- Connects the earth wire of a motor's power plug to the housing. A plastic socket is moulded over its middle.
- Datum: centre of the socket on the housing's flat pad; x across, y to the rear, z up.
- Housing: bare metal round an M2.5 thread at x = -11.8, y = 0.6; screw head 4.7 mm. The pad ends at x = -9.7, where a pocket 3.1 mm deep begins.
- Plug: the clip takes a blade 2.2 mm wide along x and 0.46 mm thick, centred at x = -5.4, y = -2.9. The phase blades' tips are at z = 1.4; earth must touch first and part last.
- The plug's nose comes down between x = -7.3 and 8.3, so the blade has to be reached from below.
- Must carry a fault current at least as well as a phase lead, which has 0.32 mm² of the same metal.
- Quantity: 60,000 a year.

The lug has to lie flat under a screw while the blade stands upright, so one bend is needed. I blank the contact from 0.46 mm brass C260, which is the clip's thickness, and bend it on a multi-slide with an inside radius of one thickness. Tin keeps the earth joint from tarnishing.

The lug is 5 mm wide, a little more than the screw's head, with a 2.7 mm hole. From it a neck 1.5 mm wide turns down into the pocket just past the pad's edge. It passes under the plug's nose as a bridge 1 mm high, and the blade rises from there. The bridge is the narrowest section, at 0.46 mm², and still beats the phase lead's 0.32.

The blade's tip is at z = 2.4, 1 mm above the phases, which gives the order of contact. Its corners are rounded by 0.4 mm to enter the clip.

The part in FreeCAD (millimetres):

```python
"""Earth contact."""

import FreeCAD as App
import Part
from FreeCAD import Vector

PAD_TOP = 31
EARTH_X = -11.8
EARTH_Y = 0.6
BLADE_W = 2.2
BLADE_T = 0.46
BLADE_TIP = 32.4
BLADE_TIP_R = 0.4
BLADE_FOOT = 28.8
ROOT_H = 1
EARTH_LEADS, EARTH_BLADE_AT, EARTH_NECK = 1, (-5.4, -2.9), (-9.2, -7.7)  # the earth's blade makes first and breaks last
LUG_W, LUG_END, LUG_HOLE_D = 5, -14.4, 2.7
EARTH_BEND = EARTH_BLADE_AT[1] + 1.5 * BLADE_T  # where the lug's bend begins


def earth_lug():
    """The part of the earth contact that lies flat on the frame's pad, up to its bend."""
    near, far = EARTH_NECK
    lug = Part.makeBox(far - LUG_END, LUG_W, BLADE_T, Vector(LUG_END, EARTH_Y - LUG_W / 2, 0))
    lug = lug.makeFillet(0.6, [e for e in lug.Edges if e.BoundBox.ZLength > BLADE_T / 2])
    neck = Part.makeBox(far - near, 2, BLADE_T, Vector(near, EARTH_BEND, 0))
    hole = Part.makeCylinder(LUG_HOLE_D / 2, BLADE_T + 2, Vector(EARTH_X, EARTH_Y, -1))
    return lug.fuse(neck).cut(hole)


def earth_blade():
    """The part of the earth contact that stands on edge; z = 0 is the pad's face."""
    (near, far), middle, w = EARTH_NECK, EARTH_BLADE_AT[0], BLADE_W / 2
    foot, root, tip = BLADE_FOOT - PAD_TOP, BLADE_FOOT + ROOT_H - PAD_TOP, BLADE_TIP + EARTH_LEADS - PAD_TOP
    points = [(near, foot), (middle + w, foot), (middle + w, tip), (middle - w, tip), (middle - w, root), (far, root), (far, -BLADE_T), (near, -BLADE_T)]
    outline = Part.makePolygon([Vector(x, EARTH_BEND - BLADE_T, z) for x, z in points + points[:1]])
    blade = Part.Face(outline).extrude(Vector(0, -BLADE_T, 0))
    corners = [e for e in blade.Edges if e.BoundBox.YLength > BLADE_T / 2 and abs(e.CenterOfMass.z + BLADE_T) > 1e-6]
    return blade.makeFillet(BLADE_TIP_R, corners)


def earth_bend():
    """The quarter turn that joins the lug to the blade."""
    near, far = EARTH_NECK
    points = [(near, 0), (far, 0), (far, BLADE_T), (near, BLADE_T), (near, 0)]
    section = Part.Face(Part.makePolygon([Vector(x, EARTH_BEND, z) for x, z in points]))
    return section.revolve(Vector(near, EARTH_BEND, -BLADE_T), Vector(1, 0, 0), 90)


contact = earth_lug().multiFuse([earth_bend(), earth_blade()]).removeSplitter()

result = contact
Part.show(result)
```
